If control fails, a moving gantry runs into hydraulic shock absorbers at the ends of its travel. Each absorber needs a holder on the bed.

- The holder sits on the flat top of a steel frame tube with a 10 mm wall; heights count from that face.
- Absorber: threaded body M24 x 1.5, 130 mm long, axis level, 28 mm high and along the travel. A lock nut, 30 mm across flats and 8 thick, tightens against the holder's rear face. The absorber must be adjustable along its axis.
- Force in a crash: 12 kN along the axis.
- Plates of a dust cover slide past at a height of 46 mm.
- To the sides, measured from the axis, a cover sheet ends at 25 mm and a rail seat starts at 41 mm.
- 600 a year.

12 kN acting 28 mm above the tube tips the holder with 336 N m, so it wants a wide foot and a short height. I saw it from 40 mm square S235 bar, 45 high, and weld it to the tube all round. With a 3 mm throat the tipping puts about 53 MPa into the weld.

The M24 x 1.5 thread runs through the full 40 mm, so the absorber screws in and out for adjustment and the nut locks it against a flat face. There are 16 mm of steel under the thread, 8 beside it and 5 above. The top can't be thicker, because at 45 mm it passes 1 mm under the sliding plates.

To the sides it keeps 5 mm from the cover sheet and 21 from the rail seat. A bolted holder would need a flange, for which there is no room on the sheet's side.

CAD program (CadQuery, mm):

```python
"""Y stop."""

import cadquery as cq

UPPER_Z = (420, 620)
ABSORBER_D = 24
STOP = 40
STOP_H = 45
BUFFER_Z = 648

result = (
    cq.Workplane("XY")
    .box(STOP, STOP, STOP_H, centered=(True, True, False))
    .cut(
        cq.Workplane("YZ")
        .center(0, BUFFER_Z - UPPER_Z[1])
        .circle(ABSORBER_D / 2)
        .extrude(STOP / 2, both=True)  # M24 x 1.5
    )
)
```
